The bracket closes the rear end of a hydraulic hand valve, guides the spool's stem out into the open and carries the pivot of the lever that moves it. The station works outdoors in rain.

Datum: the spool's axis at the valve's rear face.

- Valve: face 46 mm wide and 44 mm high, four M4 threads on a 33 mm square, a 16 H7 seat 3.5 mm deep on the axis. Drain oil reaches 15 mm from the axis.
- Stem: hard chromed, 9.92 mm, slides ±3.5 mm. It carries an O-ring, 3 mm behind the face in mid-stroke, that seals in the bracket's guide.
- Wiper: snap-in type for a 10 mm rod, 14 mm outside, 2.6 mm foot.
- Lever: 5 mm hardened pin, 57 mm behind the face and 11 mm below the axis. The lever's fork has a 10.2 mm slot.
- Motor switch: its plate lies 22 mm above the axis, with two M4 screws 16 mm apart, 7 mm behind the face.
- Below: another block, 22 mm under the axis.

A 150 N pull on the grip puts 1,990 N on the pin, away from the valve. We make 1,200 a year.

Stem, bore and guide must share one axis, or the spool binds. A 16 mm pilot, 3 mm long, therefore centres the bracket in the valve, and the stem's guide is reamed through it in the same set-up.

The flange is 44 mm wide, 43 mm high and 14 mm thick. That gives room for the guide, the wiper's groove behind it and the two M4 threads for the switch in the top edge. An O-ring groove in the front face keeps the drain oil in, together with the stem's own O-ring in the guide.

The flange's lower edge is milled back by 1 mm, to 21 mm below the axis. A full square would have no gap to the block beneath, on which the valve is bolted down over O-rings. If it were slightly too large or tilted, it would hold the valve off them, and oil under pressure would escape. The shorter flange keeps 2.25 mm of metal outside the O-ring groove and the screw holes.

A tongue 10 mm wide reaches back to the pivot. It begins 5.5 mm below the axis, just clear of the stem, and ends at 20 mm, 2 mm above the block beneath. With 1,990 N on the pin it sees 21 MPa on average beside the hole (94 mm²) and 40 MPa under the pin. The hole is 5.1 mm, so the lever turns freely.

The part is milled from 6061-T6 square bar. Hard anodising protects the guide and the pivot from wear, and leaves the stem 0.055 mm of play.

The model, in build123d:

```python
"""Lever bracket. Along Z like the spool, y downward. Its pilot centres the stem's guide on the valve's bore; its tongue carries the lever's pivot."""

import math
from build123d import *

X, Y, Z = Vector(1, 0, 0), Vector(0, 1, 0), Vector(0, 0, 1)
BOTH = (-1, 1)
M4 = (4, 0.7)
M4_HOLE = 4.5
POINT = 0.3  # length of a 118 degree drill's point, in diameters
RING_DEPTH = 1.35
GROOVE_R = 17.5
GROOVE_W = 2.5
VALVE_H = 44
VALVE_REAR = 38
SPOOL_STEM = 10
WIPER_D, WIPER_W, WIPER_RIM_D, WIPER_RIM = 14, 2.6, 12, 1.5
CAP_SQUARE = 33
CAP_CORNER = 3
BRACKET_PILOT_D = 16
BRACKET_PILOT_H = 3
CAP_SCREWS = [(a * CAP_SQUARE / 2, b * CAP_SQUARE / 2) for a in BOTH for b in BOTH]
BRACKET_T = 14
BLOCK_GAP = 1  # from the flange's lower edge to the block beneath
TONGUE_W = 10
LEVER_Y = 95
LEVER_ARM = 11
PIVOT_PIN_D = 5
PIN_EDGE = 6
TONGUE_ABOVE = 5.5
TONGUE_BELOW = 9
PIN_PLAY = 0.1
SWITCH_SCREW_X = 8


def at(point, way=Z, across=None):
    """A place whose z points along way."""
    return Location(Plane(Vector(point), x_dir=across, z_dir=way))


def section(*points, plane=Plane.XZ):
    """A closed outline; as (r, z) on XZ it is revolved about Z."""
    return plane * Face(Wire.make_polygon([Vector(p) for p in points]))


def slab(x0, x1, y0, y1, z0, z1, mode=Mode.ADD):
    with Locations(((x0 + x1) / 2, (y0 + y1) / 2, (z0 + z1) / 2)):
        Box(abs(x1 - x0), abs(y1 - y0), abs(z1 - z0), mode=mode)


def boss(point, way, d, length, mode=Mode.ADD):
    with Locations(at(point, way)):
        Cylinder(d / 2, length, align=(Align.CENTER, Align.CENTER, Align.MIN), mode=mode)


def bore(point, way, d, depth):
    boss(point, way, d, depth, Mode.SUBTRACT)


def drill(point, way, d, depth):
    """A blind hole that ends in the drill's point."""
    place = at(point, way)
    revolve(place * section((0, 0), (d / 2, 0), (d / 2, depth), (0, depth + POINT * d)), Axis(point, way), mode=Mode.SUBTRACT)


def lead_in(point, way, d):
    revolve(at(point, way) * section((0, 0), (d / 2 + 0.4, 0), (d / 2 - 0.4, 0.8), (0, 0.8)), Axis(point, way), mode=Mode.SUBTRACT)


class Holes:
    """A line of a hole table. depth is that of the full diameter d; the core hole runs on by past."""

    def __init__(self, name, kind, mouths, way, d, depth, core, past=0, pitch=0, lead=False):
        self.name, self.kind, self.mouths, self.way = name, kind, mouths, way
        self.d, self.depth, self.core, self.past = d, depth, core, past
        self.pitch, self.lead = pitch, lead


def on_face(points, z):
    return [(x, y, z) for x, y in points]


def drilled(name, mouths, way, d, depth):
    return Holes(name, "drilled", mouths, way, d, depth, d)


def through(name, mouths, way, d, wall):
    return drilled(name, mouths, way, d, wall + 0.5)


def reamed(name, mouths, way, d, depth, past=1, lead=True):
    return Holes(name, "reamed", mouths, way, d, depth, round(d - 0.2, 1), past, lead=lead)


def core(thread):
    """The diameter of the tapping drill."""
    return round(thread[0] - thread[1], 1)


def tapped(name, mouths, way, thread, depth, past=None):
    """With past = 0, another line of the table gives the core hole."""
    d, pitch = thread
    return Holes(name, "tapped", mouths, way, d, depth, core(thread), 2.5 * pitch if past is None else past, pitch)


def holes(*table):
    for h in table:
        for mouth in h.mouths:
            if h.kind == "drilled" or h.past:
                drill(mouth, h.way, h.core, h.depth + h.past)
            if h.kind not in ("drilled", "chamfered"):
                bore(mouth, h.way, h.d, h.depth)
            if h.lead:
                lead_in(mouth, h.way, h.d)


def spigot(r, shoulder, end, edge=0.5):
    """(r, z) of a plain round from its shoulder to its chamfered end."""
    return [(r, shoulder), (r, end - math.copysign(edge, end - shoulder)), (r - edge, end), (0, end)]


def ring_groove():
    """For the 33.5 x 1.8 O-ring, in the face at z = 0."""
    inner, outer = GROOVE_R - GROOVE_W / 2, GROOVE_R + GROOVE_W / 2
    revolve(section((inner, 0), (outer, 0), (outer, RING_DEPTH), (inner, RING_DEPTH)), Axis.Z, mode=Mode.SUBTRACT)


BRACKET_HOLES = [through("screws", on_face(CAP_SCREWS, 0), Z, M4_HOLE, BRACKET_T), reamed("guide of the stem", [Z * -BRACKET_PILOT_H], Z, SPOOL_STEM, BRACKET_PILOT_H + BRACKET_T + 0.5)]
BRACKET_PILOT_R = BRACKET_PILOT_D / 2 - 0.02  # before anodising
WIPER_Z = BRACKET_T - WIPER_RIM - WIPER_W
WIPER_SEAT = [(WIPER_D, WIPER_Z), (WIPER_RIM_D, BRACKET_T + 0.5 - WIPER_W)]  # diameter and start of the groove, and of the room for the lip
BRACKET_SIDE_HOLES = [reamed("pivot", [(-TONGUE_W / 2, LEVER_ARM, LEVER_Y - VALVE_REAR)], X, PIVOT_PIN_D + PIN_PLAY, TONGUE_W + 1, lead=False),
                      tapped("switch plate", [(s * SWITCH_SCREW_X, -VALVE_H / 2, BRACKET_T / 2) for s in BOTH], Y, M4, 7.5)]


def end_flange(thickness):
    """z = 0 lies on the valve body's end."""
    with BuildPart() as part:
        with BuildSketch():
            RectangleRounded(VALVE_H, VALVE_H, CAP_CORNER)
        extrude(amount=thickness)
        ring_groove()
    return part.part


with BuildPart() as part:
    add(end_flange(BRACKET_T))
    slab(-VALVE_H, VALVE_H, VALVE_H / 2 - BLOCK_GAP, VALVE_H, -1, BRACKET_T + 1, Mode.SUBTRACT)
    revolve(section((0, 0), *spigot(BRACKET_PILOT_R, 0, -BRACKET_PILOT_H)), Axis.Z)
    slab(-TONGUE_W / 2, TONGUE_W / 2, LEVER_ARM - TONGUE_ABOVE, LEVER_ARM + TONGUE_BELOW, BRACKET_T, LEVER_Y - VALVE_REAR + PIN_EDGE)
    holes(*BRACKET_HOLES, *BRACKET_SIDE_HOLES)
    for d, start in WIPER_SEAT:
        bore(Z * start, Z, d, WIPER_W)

result = part.part
```
